A classroom robot car carries its controller board on an upper level, above a battery pack that slides out forward. This part is that level. Datum: midway between the two front supports; y runs to the rear.

- Supports: four round posts, 6.35 mm in diameter, at (±34.5, 0) and (±34.5, 58), each with a 4-40 screw from above.
- Board: 53.3 mm wide, from y = -2.5 to 66.1, on 1.6 mm spacers. Its 2-56 screws stand at (-19.05, 0.04), (8.89, 0.04), (24.13, 50.84) and (-24.13, 52.11).
- The battery pack passes below: no more than 4 mm may hang under the part, screw ends included. The screws are 9.5 mm long and the board is 1.6 mm thick.
- A sensor bracket stands 4.5 mm from the centre of the front left post.
- Pupils push plugs into the board with up to 20 N.
- Signal leads run below, near the left edge, and pupils should be able to trace them.
- 2,000 a year.

The part is a flat plate with eight holes, so I cut it by laser from 3 mm clear acrylic, which keeps the leads in view.

I tap the four board holes 2-56 right through, so that no nuts need holding underneath; 3 mm gives more than six turns, enough for screws that hold only a board. A 9.5 mm screw passes 1.6 mm of board, 1.6 mm of spacer and 3 mm of plate, and ends 3.3 mm below.

The plate is 76 x 72.5 mm and covers the whole board. Its corners have a 3.5 mm radius, concentric with the front post holes, which leaves 1 mm to the sensor bracket. The post holes are 3.3 mm, clear for 4-40.

A 20 N push in the middle of the 69 mm span gives 345 N·mm over 109 mm³, or 3 MPa.

The part in FreeCAD (millimetres):

```python
"""Deck. The front posts, y = 0 in the brief, stand at y = 8 here; z = 0 is the underside."""

import FreeCAD as App
import Part
from FreeCAD import Vector

INCH = 25.4
NO2 = (2.18, INCH / 56, 4.2, 1.6, 4.8, 1.6)
HOLE4 = 3.3
SHEET = 3
PLATE_X, PLATE_FRONT, DECK_REAR, PLATE_R = 38, 4.5, 77, 3.5
DECK_POSTS = [(s * 34.5, y) for y in (8, 66) for s in (1, -1)]
CONTROLLER_Y = 5.5
UNO_HOLES = [(-19.05, 2.54), (8.89, 2.54), (24.13, 53.34), (-24.13, 54.61)]


def plate(rear):
    box = Part.makeBox(2 * PLATE_X, rear - PLATE_FRONT, SHEET, Vector(-PLATE_X, PLATE_FRONT, 0))
    corners = [e for e in box.Edges if e.BoundBox.ZLength > SHEET / 2]
    return box.makeFillet(PLATE_R, corners)


def hole(x, y, diameter):
    return Part.makeCylinder(diameter / 2, SHEET + 2, Vector(x, y, -1))


CONTROLLER_SCREWS = [(x, y + CONTROLLER_Y) for x, y in UNO_HOLES]

holes = [hole(x, y, HOLE4) for x, y in DECK_POSTS]
holes += [hole(x, y, NO2[0]) for x, y in CONTROLLER_SCREWS]  # tapped 2-56, right through; the screws carry only the board
deck = plate(DECK_REAR).cut(holes)

result = deck
Part.show(result)
```
